- Brings drive voltage, up to 175 V, to two piezoelectric actuators on a drone's hub. They belong to different channels.
- Datum: hub axis, height of the actuators' centre lines, and the upright plane midway between the two actuators.
- Each actuator has a gold face toward that plane. It starts 1.45 mm out and 0.38 mm aside and runs outward at 36° to the plane. The face is 16.5 mm long, and 8.5 mm high at the root, tapering to 4.4 mm at the tip. The hub grips its first 1.2 mm.
- Contact must lie within 6 mm of the actuator's root, where bending moves the face least. The tip swings 20° each way at 114 Hz.
- Supply: a harness with an upright face 5.96 mm out, between 11.7 and 13.7 mm below the datum.
- The hub's top is 6.5 mm above the datum.
- The actuators lose their polarisation if heated.
- 60 a year.

At 5 mm from the root the gold face still moves about 0.16 mm each way, 114 times a second. A short, stiff lead would peel off or brake the wing. So each lead gets length: it rises past the hub's top, turns through 208° in a loop of 1.9 mm inside radius, and comes down on the gold from above.

The whole fork is one piece of heat-stabilised PET, 0.05 mm thick, cut flat and curled over warm mandrels. A stem 1.6 mm wide leans out 17° and ends in an upright lap 2 mm long, which meets the harness. A yoke parts it into two leads 1.4 mm wide, turned 36° to suit the actuators.

Each lead ends in a flap of 1.4 by 1.4 mm, folded square so that it lies flat on the gold about 3.6 to 5.5 mm from the root. Glue holds it, and a drop of conductive epoxy at its heel joins track and gold, both without heat. Two separate tracks are printed on the film, one for each channel.

The part in build123d (millimetres):

```python
"""Lead fork. x to the side, y up from the datum height, z outward from a plane 4.40 mm out from the hub axis."""

import math
from dataclasses import dataclass, field
from build123d import *

HALF_V = 24                     # from an actuator to the centre line of its own pair, which lies 60 degrees from the plane midway between the two served here
ROOT_R, ROOT_Y = 1.15, 0.85     # an actuator's root edge: along and across that line
CUT_R = 0.1                     # sets the corners of a window, which this foil lacks
SHIM_T, CRYSTAL_T = 0.13, 0.1
ACT_T = SHIM_T + CRYSTAL_T
FLEX_T, FLEX_R, FOLD_R = 0.05, 0.1, 0.5
LEAD_X, LEAD_W, LOOP_R, LOOP_Z, LOOP_TURN, LOOP_TAIL = 2.5, 1.4, 1.9, 6.4, 208, 5.6
FLAP_W, FLAP_L = 1.4, 1.4
YOKE_TOP, YOKE_H, KNEE_Z = -4.8, 1.2, -6.6
STEM_W, STEM_LEAN, STEM_L, LAP_L = 1.6, 17, 5, 2


def sin(degrees):
    return math.sin(math.radians(degrees))


def cos(degrees):
    return math.cos(math.radians(degrees))


def mirrored(half):
    """An outline from its upper half, given from right to left."""
    return [*half, *[(x, -y) for x, y in reversed(half)]]


def both_sides(half):
    """An outline from its right half, given from top to bottom."""
    return [*half, *[(-x, y) for x, y in reversed(half)]]


@dataclass
class Wall:
    outline: list
    flanges: list = field(default_factory=list)
    window: list = None
    corner_r: float = 0


@dataclass
class Flange:
    at: tuple           # middle of the edge that it leaves from
    heading: float      # the way it leaves, in its parent's plane
    width: float
    angle: float        # positive folds toward the parent's +Z
    radius: float       # inside
    wall: Wall          # drawn with x along the heading, from the end of the bend

    def edge(self):
        return Pos(*self.at) * Rot(0, 0, self.heading)

    def centre(self, thickness):
        return thickness + self.radius if self.angle > 0 else -self.radius

    def place(self, thickness, share=1):
        lift = Pos(0, 0, self.centre(thickness))
        return self.edge() * lift * Rot(0, -self.angle * share, 0) * lift.inverse()


def strip(length, width, *flanges):
    return Wall(mirrored([(length, width / 2), (0, width / 2)]), list(flanges))


def wall_face(wall):
    with BuildSketch(mode=Mode.PRIVATE) as sketch:
        Polygon(*wall.outline, align=None)
        if wall.corner_r:
            seams = [(flange.edge() * Pos(0, side * flange.width / 2)).position for flange in wall.flanges for side in (-1, 1)]
            fillet([v for v in sketch.vertices() if all((Vector(v) - seam).length > 0.01 for seam in seams)], wall.corner_r)
        if wall.window:
            with BuildSketch(mode=Mode.PRIVATE) as window:
                Polygon(*wall.window, align=None)
                fillet(window.vertices(), 2 * CUT_R)
            add(window.sketch, mode=Mode.SUBTRACT)
    return sketch.face()


def walls_of(wall, thickness, place=Location()):
    """Each wall with its place, depth first."""
    yield wall, place
    for flange in wall.flanges:
        yield from walls_of(flange.wall, thickness, place * flange.place(thickness))


SPLAY = 60 - HALF_V             # between a gap's centre line and the actuators beside it
ROOT_B = ROOT_R * sin(60) - ROOT_Y * cos(60)
LEAD_OFF = ACT_T + FLEX_T + FLEX_R + LEAD_W
YOKE_HALF = ROOT_B + LEAD_X * sin(SPLAY) - LEAD_OFF * cos(SPLAY) - FLEX_R * sin(SPLAY)
RISE = LOOP_Z - YOKE_TOP + YOKE_H / 2


def lead_fork_walls():
    """A stem that parts into two leads; each rises, loops outward and ends in a flap on a crystal."""
    def lead(side):
        flap = strip(FLAP_L, FLAP_W)
        tail = strip(LOOP_TAIL, LEAD_W, Flange((LOOP_TAIL - FLAP_W / 2, -side * LEAD_W / 2), -side * 90, FLAP_W, -90, FLEX_R, flap))
        loop = Flange((LEAD_W / 2, side * RISE), side * 90, LEAD_W, LOOP_TURN, LOOP_R, tail)
        riser = Wall([(0, -side * YOKE_H / 2), (LEAD_W, -side * YOKE_H / 2), (LEAD_W, side * RISE), (0, side * RISE)][::side], [loop])
        return Flange((side * YOKE_HALF, YOKE_TOP - YOKE_H / 2), 90 - side * 90, YOKE_H, -SPLAY, FLEX_R, riser)

    stem = strip(STEM_L, STEM_W, Flange((STEM_L, 0), 0, STEM_W, -STEM_LEAN, FOLD_R, strip(LAP_L, STEM_W)))
    yoke = both_sides([(YOKE_HALF, YOKE_TOP), (YOKE_HALF, (YOKE_TOP - YOKE_H + KNEE_Z) / 2), (STEM_W / 2, KNEE_Z)])
    return Wall(yoke[::-1], [lead(-1), lead(1), Flange((0, KNEE_Z), -90, STEM_W, STEM_LEAN, FOLD_R, stem)])


base = lead_fork_walls()
thickness = FLEX_T

with BuildPart() as foil:
    for wall, place in walls_of(base, thickness):
        extrude(place * wall_face(wall), amount=thickness, dir=Plane(place).z_dir)
        for flange in wall.flanges:
            edge = Plane(place * flange.edge())
            section = Plane(edge.from_local_coords((0, 0, thickness / 2)), x_dir=edge.y_dir, z_dir=edge.x_dir)
            bend_axis = Axis(edge.from_local_coords((0, 0, flange.centre(thickness))), edge.y_dir * -math.copysign(1, flange.angle))
            revolve(Face.make_rect(flange.width, thickness, section), bend_axis, abs(flange.angle))

result = foil.part
```
